- Lifts one corner of a four-rotor toy drone, turning anticlockwise seen from above; 200,000 a year.
- Lift: 0.46 N at about 4,050 rpm, 0.7 N at 5,000. Torque available: 6 mN·m lasting, 8.5 peak.
- Heights from the ground, mm.
- Shaft: 2 across, end at 59.5. From 54 up it has a flat 0.65 from its axis; opposite, a notch 1.6 high at 55.3, equally deep.
- Below: bearing flange at 48.1, inside a collar of 7 bore that rises to 52.5.
- Above: a push-on cap with an 8.8 seat, 2 deep.
- Neighbouring rotor axes are at least 206 apart. Stowed, two propellers lie parallel with centrelines 21 apart, over a roof 65 high.
- It hits walls and grass, and is replaced with a small screwdriver.

For a given lift, a larger disc needs less power. At 162 mm across, the ideal figure is 1.41 W in hover, and the discs still stand 44 mm apart. The stowed spacing limits the chord: it peaks at 19.4 mm, 25 mm out, and falls to 11.6 mm at the tip. The blade angle falls from 22° to 11°, since the outer blade moves faster.

It is moulded in polypropylene, which bends in a strike where a stiffer plastic would crack. Thickness runs from 1.9 mm at the root to 0.8 mm.

The hub is 6.4 mm across, to turn inside the collar with about 0.3 mm to spare. A flat in its bore takes the torque. The bore bottoms on the shaft's end, which brings a 1.2 mm cross screw level with the notch; the screw then holds the lift. Its hole needs a side core. The head widens to 10.2 mm for the blades and ends in the cap's 8.8 mm seat.

The part in CadQuery (millimetres):

```python
"""Propeller anticlockwise."""

import math
import cadquery as cq

WALL = 1.0
BODY_DRAFT = 1
HUB_SCREW = (1.2, 5)
PILOT = 0.8
POD_TOP = 47.5
SHAFT_D = 2
SHAFT_PLAY = 0.03
SHAFT_TOP = 59.5
BUSH_FLANGE = (5.2, 0.6)
HUB_Z = POD_TOP + BUSH_FLANGE[1]
HUB_D, HUB_HEAD_D, HUB_FLARE, HUB_TOP = 6.4, 10.2, (62, 65.5), 72.3
HUB_SCREW_Z, HUB_SCREW_SEAT, HUB_SINK_D = 55.3, 1.9, 2.6
FLAT_AT = 0.65
FLAT_FROM = 54
HUB_SCREW_X = FLAT_AT + HUB_SCREW[0] / 2
CAP_SEAT_D = 8.8
CAP_SEAT = 2
BLADE_R, BLADE_Z, BLADE_RISE, BLADE_CORNER, BLADE_EDGE, CAMBER = 81, 68.8, 1.6, 3.5, 0.7, 0.045
BLADE = ((1, 8.6, 22, 1.9), (9, 12.2, 21, 1.7), (17, 16.6, 19.5, 1.5), (25, 19.4, 18, 1.3), (33, 19.2, 16.5, 1.2), (41, 18.2, 15, 1.1),
         (49, 17, 14, 1), (57, 15.7, 13, 1), (65, 14.4, 12, 0.9), (73, 13, 11.5, 0.9), (BLADE_R, 11.6, 11, 0.8))


def tan(degrees):
    return math.tan(math.radians(degrees))


def along_arm(half):
    """An outline that is symmetric about the x axis, from its +y half."""
    return [*((x, -y) for x, y in half), *reversed(half)]


def turned(rows, plane="XZ", origin=(0, 0, 0)):
    """A solid of revolution through rows (r, height) about the workplane's y axis."""
    profile = [(0, rows[0][1]), *rows, (0, rows[-1][1])]
    return cq.Workplane(plane, origin=origin).polyline(profile).close().revolve(360, (0, 0, 0), (0, 1, 0))


def blade_line(station, u):
    """The point (y, z) of a blade's camber line at u, from -1 at the trailing edge to 1 at the leading edge."""
    r, chord, pitch, _ = station
    return u * chord / 2, BLADE_Z + BLADE_RISE * r / BLADE_R + u * chord / 2 * tan(pitch) + CAMBER * chord * (1 - u * u)


def blade_section(station):
    skins = []
    for side in (1, -1):
        skin = []
        for u in (-1, -0.5, 0, 0.5, 1):
            y, z = blade_line(station, u)
            skin.append((y, z + side * (BLADE_EDGE + (station[3] - BLADE_EDGE) * (1 - u * u) * (1 + 0.4 * u)) / 2))
        skins.append(skin)
    top, under = skins
    return (
        cq.Workplane("YZ", origin=(station[0], 0, 0))
        .spline(top)
        .lineTo(*under[-1])
        .spline(under[-2::-1], includeCurrent=True)
        .close()
        .val()
    )


def hub_hollow():
    return turned([(CAP_SEAT_D / 2 - WALL + 0.1, HUB_TOP + CAP_SEAT), (CAP_SEAT_D / 2 - WALL - 0.05, HUB_FLARE[1]), (1.6, HUB_FLARE[0]), (1.55, SHAFT_TOP + 1.4)])


def hub_screw_hole(reach=HUB_D):
    """Sink and pilot for the cross screw, from +y; it passes beside the shaft and cuts its thread all the way."""
    pilot = PILOT * HUB_SCREW[0] / 2
    return turned(
        [(HUB_SINK_D / 2 + reach * tan(BODY_DRAFT), reach), (HUB_SINK_D / 2, HUB_SCREW_SEAT), (pilot + 0.03, HUB_SCREW_SEAT), (pilot - 0.02, -HUB_D / 2 - 0.4)],
        "XY",
        (HUB_SCREW_X, 0, HUB_SCREW_Z),
    )


def hub_bore():
    """It bottoms on the shaft's end, and a ramp leads onto its flat: so the screw finds its notch."""
    r, flat = SHAFT_D / 2, FLAT_AT + SHAFT_PLAY / 2
    bore = turned([(r + 0.3, HUB_Z), (r + 0.07, HUB_Z + 0.3), (r, FLAT_FROM), (r, SHAFT_TOP - 1.5), (r - 0.01, SHAFT_TOP)])
    beside_flat = (
        cq.Workplane("XZ")
        .polyline([(-r - 0.1, FLAT_FROM + 0.1), (-r - 0.1, SHAFT_TOP + 1), (-flat, SHAFT_TOP + 1), (-flat, FLAT_FROM + 0.9)])
        .close()
        .extrude(SHAFT_D, both=True)
    )
    return bore.cut(beside_flat)


tip_r, tip_chord = BLADE[-1][:2]
taper = (BLADE[-2][1] - tip_chord) / (tip_r - BLADE[-2][0]) / 2
plan = (
    cq.Workplane("XY", origin=(0, 0, HUB_Z))
    .polyline(along_arm([(0, 20), (60, 20), (60, tip_chord / 2 + (tip_r - 60) * taper + 0.6), (tip_r - 0.1, tip_chord / 2 + 0.15)]))
    .close()
    .extrude(40)
    .edges("|Z and >X")
    .fillet(BLADE_CORNER)
)
blade = cq.Workplane(obj=cq.Solid.makeLoft([blade_section(station) for station in BLADE])).intersect(plan)

head = HUB_HEAD_D / 2
hub = turned([(HUB_D / 2, HUB_Z), (HUB_D / 2 + 0.2, HUB_FLARE[0]), (head - 0.15, HUB_FLARE[1]), (head, BLADE_Z), (head - 0.15, HUB_TOP),
              (CAP_SEAT_D / 2 + 0.02, HUB_TOP), (CAP_SEAT_D / 2, HUB_TOP + CAP_SEAT - 0.3), (CAP_SEAT_D / 2 - 0.2, HUB_TOP + CAP_SEAT)])

result = (
    hub.union(blade)
    .union(blade.rotate((0, 0, 0), (0, 0, 1), 180))
    .cut(hub_hollow())
    .cut(hub_bore())
    .cut(hub_screw_hole())
)
```
